Cables to the moving work side of a grinding machine cross over its roof, and they need a cover there. They come up through one opening in the flat 2 mm steel roof and go down through another. Both are 76 x 90 mm, with the 90 mm along the run, and their centres lie 1,105 mm apart on a straight line.

There are two power cables of 10 and 11.5 mm and four thin signal cables; the thickest must not bend tighter than a 63 mm radius. From the first opening's centre the roof goes on for 270 mm, and beyond the second for 150. Oil mist rises from below, and people put things on roofs. We build 60 machines a year.

A long lid without a bottom is enough, since the roof closes it. I cut it from 2 mm DC01, fold down all four edges and weld it to the roof. The sheet matches the roof, so both take the same weld, and the folded sides keep the top stiff if someone leans on it.

It is 100 mm wide, which spans the 76 mm openings, and 1,347 mm long, which reaches at least 46 mm past each of them. At 80 mm high, the cables can run about 40 mm above the roof and begin their bends below it, so the thickest keeps its radius.

The folds stop 4 mm short of each corner, so that the sheet can bend without tearing. Those four slots must be closed when the duct is welded on, or mist will find them.

The part in OpenSCAD (millimetres):

```openscad
// Roof duct, where it lies in the machine: z is up from the floor, and y runs along the duct.
// The roof's top is at z = 2140; the first opening's centre is at x = 1217, y = 1685, the second's at x = 1217, y = 580.

$fn = 96;

SHEET = 2;
BED_Z = [72, 850];
HOUSE_Y = [425, 1960];
WALL_Z = [BED_Z[1], 2078];
TOP_TUBE = [40, 60, 3];
ROOF_Z = [WALL_Z[1] + TOP_TUBE[1], WALL_Z[1] + TOP_TUBE[1] + SHEET];
ROOF_DUCT_X = [1175, 1275];
ROOF_DUCT_H = 80;
POST_Y = [1780, 1920];
eps = 0.01;

function inset(span, by) = [span[0] + by, span[1] - by];
function onward(start, length) = [start, start + length];

// A rectangle with its two upper corners rounded.
module arch(across, z, radius) {
    hull() {
        translate([across[0], z[0]])
            square([across[1] - across[0], z[1] - z[0] - radius]);
        for (u = inset(across, radius))
            translate([u, z[1] - radius])
                circle(radius);
    }
}

// Section of a bent sheet that is open at the bottom.
module folded(across, z, t = SHEET) {
    difference() {
        arch(across, z, 2 * t);
        arch(inset(across, t), [z[0] - eps, z[1] - t], t);
    }
}

// A panel with four folded edges that fills a box; the top of the box is shut.
module tray(x, y, z, t = SHEET) {
    along_x = inset(x, 2 * t);
    along_y = inset(y, 2 * t);
    union() {
        translate([along_x[0], 0, 0])
            rotate([90, 0, 90])
                linear_extrude(along_x[1] - along_x[0])
                    folded(y, z, t);
        translate([0, along_y[1], 0])
            rotate([90, 0, 0])
                linear_extrude(along_y[1] - along_y[0])
                    folded(x, z, t);
    }
}

tray(ROOF_DUCT_X, [HOUSE_Y[0] + 4, POST_Y[0] - 4], onward(ROOF_Z[1], ROOF_DUCT_H));
```
